The far end of a positioning stage has openings that must be closed to IP30, and a loose domed cover that must not slide out; one part does both, 800 times a year. With heights from the stage's underside and y from the screw axis at z 23.7, there is a 22 mm bearing bore on the axis and four 5 mm holes on an 18 mm radius at 15, 165, 216 and 324 degrees. The cover's end is a ring of 18.5 to 20.2 mm radius above z 37. Two M2.5 threads are at y ±23, z 23. A plug's head begins at y -29.4, threaded holes for options below reach up to z 7.5, one more of them, M3, is at y -28, z 17, and a payload plate passes at z 47.3.

There is hardly any load here, only openings to cover, so a flat blank laser-cut from 1.2 mm 5052-H32 is enough. It needs no bends.

The outline follows what lies behind it. Its lower part is 56.6 mm wide, which takes in both screws and stops 1.1 mm short of the plug's head. The bottom edge is at z 10: the lowest holes come down to z 10.6, and the threaded holes beneath stay free. At the M3 hole at y -28, z 17, a straight edge at y -28.3 would cover 1.8 mm of the hole's 3 mm. That edge therefore has a round-ended notch, 7 mm wide and centred on the hole, which lets an M3 screw's head in and leaves 2.9 mm of metal to the nearest screw hole. The plate goes on with the notch on the plug's side. Above z 37 the plate continues as an arc of 20.2 mm radius, the same as the cover's outside. It therefore blocks the full 1.7 mm thickness of the cover's end but doesn't stand proud of it, and its top at z 43.9 clears the payload plate.

The two screw holes are 2.9 mm. Corners have a 2 mm radius, and those at the notch's mouth 1 mm, so that they don't catch hands or cloths.

The part in build123d (millimetres):

```python
"""End plate. Shuts the far bearing and the four 5 mm holes round it, and keeps the cover from sliding out."""

import math
from build123d import *

WIDTH = 95
AXIS_Z = 23.7  # height of the ball screw
DECK_Z = 37  # top of the base; the cover's dome rises above it
CLEARANCE = {2.5: 2.9, 3: 3.4, 4: 4.5}
DOME_R = 20.2
PLATE_W, PLATE_T, PLATE_Z, PLATE_R = 56.6, 1.2, 10, 2
PLATE_SCREWS = [(-23, 23), (23, 23)]
OPTION_HOLE = (-28, 17)  # M3 in the far cap, which the plate's edge would partly cover
NOTCH_W, NOTCH_MOUTH_R = 7, 1  # lets the head of an M3 screw in


def symmetric(half):
    """A face from its right half: corners (across, up, radius), listed from the bottom upward."""
    corners = half + [(-u, v, r) for u, v, r in reversed(half)]
    with BuildSketch() as face:
        Polygon(*[c[:2] for c in corners], align=None)
        for radius in sorted({c[2] for c in corners} - {0}):
            fillet(near(face, [c[:2] for c in corners if c[2] == radius]), radius)
    return face.sketch


def near(sketch, points):
    return [sketch.vertices().sort_by_distance((*p, 0))[0] for p in points]


def dome_feet(radius, z):
    """Where a circle about the screw crosses the height z."""
    y = math.sqrt(radius**2 - (z - AXIS_Z) ** 2)
    return [(-y, z), (y, z)]


def on_end(x, way, points):
    """Places on an end face at x that looks along way, for points (y, z)."""
    return [Location((x, y, z), (0, 90 * way, 0)) for y, z in points]


def plate_outline():
    with BuildSketch() as outline:
        with Locations((0, AXIS_Z)):
            Circle(DOME_R)
        with Locations((0, DECK_Z)):
            Rectangle(WIDTH, DECK_Z, align=(Align.CENTER, Align.MAX), mode=Mode.SUBTRACT)
        add(symmetric([(PLATE_W / 2, PLATE_Z, PLATE_R), (PLATE_W / 2, DECK_Z, PLATE_R)]))
        fillet(near(outline, dome_feet(DOME_R, DECK_Z)), PLATE_R)
        with Locations(OPTION_HOLE):
            Circle(NOTCH_W / 2, mode=Mode.SUBTRACT)
        fillet(near(outline, [(-PLATE_W / 2, OPTION_HOLE[1] + v) for v in (-NOTCH_W / 2, NOTCH_W / 2)]), NOTCH_MOUTH_R)
    return outline.sketch


with BuildPart() as plate:
    extrude(Plane.YZ * plate_outline(), amount=PLATE_T, dir=(1, 0, 0))
    with Locations(on_end(PLATE_T, 1, PLATE_SCREWS)):
        Hole(CLEARANCE[2.5] / 2)

result = plate.part
```
